This gear passes the drive on between the third and the last reduction of a toy robot's wheel drive. Datum: the end face of the gear beside it on the same pin; distances along the pin.
- Fixed steel pin, 1.5 mm across. Length free for the gear: 0 to 8.2 mm, between that end face and a cover.
- Driven by a polyamide pinion of 9 teeth, axis 9.25 mm away, lying from −0.15 to 2.95 mm. Reduction 28:9.
- Drives a polyamide gear of 36 teeth, axis 11.25 mm away, lying from 3.4 to 8.1 mm. Reduction 36:9.
- All teeth: module 0.5, 20°. Small gears are shifted +0.45, large ones −0.45.
- A clutch limits the 36-tooth gear to 0.2 N m. Both directions, about 550 rpm.
- Greased, indoors.
- 40,000 a year, two in each robot.

At the clutch's limit the 36-tooth gear, with a pitch radius of 9 mm, puts 0.2 / 0.009 = 22 N on the small teeth. The large teeth see 0.05 / 0.007 = 7 N. So the piece has 28 teeth 2.4 mm wide and 9 teeth 5.3 mm long, which cover the 4.7 mm face of the gear they drive, but for 0.1 mm at its end when this gear lies against its neighbour.

Both mates are polyamide, so this one is acetal. Moulding the two toothed parts as one piece leaves no joint to slip. The shift leaves the wheel's teeth thin at the root, and fillets of 0.2 mm strengthen them.

The bore is 1.62 mm, free on the 1.5 mm pin, with nearly 1 mm of plastic left under the small teeth. A hub 3.3 mm across stands 0.3 mm proud, so only a small ring rubs on the neighbour. The whole gear is 8 mm long, which leaves 0.2 mm of end play. A shallow recess thins the web beside the rim.

CAD program (FreeCAD, mm):

```python
"""Third gear."""

import math
import FreeCAD as App
import Part
from FreeCAD import Vector

LEAD_IN = 0.35
FIT = 0.1
MODULE, SHIFT, BACKLASH = 0.5, 0.45, 0.1
Z_PINION = 9
Z_WHEEL = 28
ROOT_R = 0.4 * MODULE  # of the wheels, whose teeth the shift leaves thin
PINION_TIP_R, LONGER = 2.92, 0.08  # long teeth stay in mesh when the load has taken up the bearings' play


def polar(length, angle):
    return Vector(length * math.cos(math.radians(angle)), length * math.sin(math.radians(angle)), 0)


GEAR_BORE = 1.62
THIRD_L = 8
THRUST = 0.3
THRUST_D = 3.3
THIRD_W = 2.4


def toothed(teeth, bottom, height):
    """Involute teeth, 20 degrees, the first on +x. Pinions are shifted outward and wheels inward by as much."""
    shift, pressure = SHIFT if teeth == Z_PINION else -SHIFT, math.radians(20)
    pitch = MODULE * teeth / 2
    base, root = pitch * math.cos(pressure), pitch + MODULE * (shift - 1.25) - LONGER
    tip = PINION_TIP_R if teeth == Z_PINION else pitch + MODULE * (shift + 1) + LONGER
    thick = MODULE * (math.pi / 2 + 2 * shift * math.tan(pressure)) - BACKLASH / 2

    def half_angle(r):
        roll = math.acos(min(base / r, 1))
        return math.degrees(thick / 2 / pitch + math.tan(pressure) - pressure - math.tan(roll) + roll)

    radii = [base + (tip - base) * t for t in (0, 0.45, 1)]
    step = 360 / teeth
    foot = half_angle(base) + step / 30
    edges = []
    for k in range(teeth):
        middle = 360 * k / teeth
        rising, falling = ([polar(r, middle + s * half_angle(r)) for r in radii] for s in (-1, 1))
        edges.append(Part.Arc(*rising).toShape())
        edges.append(Part.LineSegment(rising[-1], falling[-1]).toShape())
        edges.append(Part.Arc(*falling).toShape())
        gap = [
            falling[0],
            polar(root, middle + foot),
            polar(root, middle + step - foot),
            polar(base, middle + step - half_angle(base)),
        ]
        edges += [Part.LineSegment(a, b).toShape() for a, b in zip(gap, gap[1:])]

    solid = Part.Face(Part.Wire(edges)).extrude(Vector(0, 0, height))
    if teeth != Z_PINION:
        corners = [
            e for e in solid.Edges
            if e.BoundBox.ZLength > height / 2
            and math.hypot(e.CenterOfMass.x, e.CenterOfMass.y) < root + FIT / 2
        ]
        solid = solid.makeFillet(ROOT_R, corners)
    return solid.translated(Vector(0, 0, bottom))


length = THIRD_L
width = THIRD_W

boss = Part.makeCylinder(THRUST_D / 2, THRUST)
wheel = toothed(Z_WHEEL, THRUST, width)
pinion = toothed(Z_PINION, THRUST + width, length - THRUST - width)
gear = boss.fuse([wheel, pinion])

# the web is thinner than the rim
recess = Part.makeCylinder(MODULE * Z_WHEEL / 2 - 2.2, width / 4, Vector(0, 0, THRUST))
recess = recess.cut(Part.makeCylinder(THRUST_D / 2, width / 4, Vector(0, 0, THRUST)))
gear = gear.cut(recess)

gear = gear.cut(Part.makeCylinder(GEAR_BORE / 2, length))
lead_in = Part.makeCone(GEAR_BORE / 2 + LEAD_IN, GEAR_BORE / 2 - FIT, LEAD_IN + FIT)
gear = gear.cut(lead_in)

result = gear
Part.show(result)
```
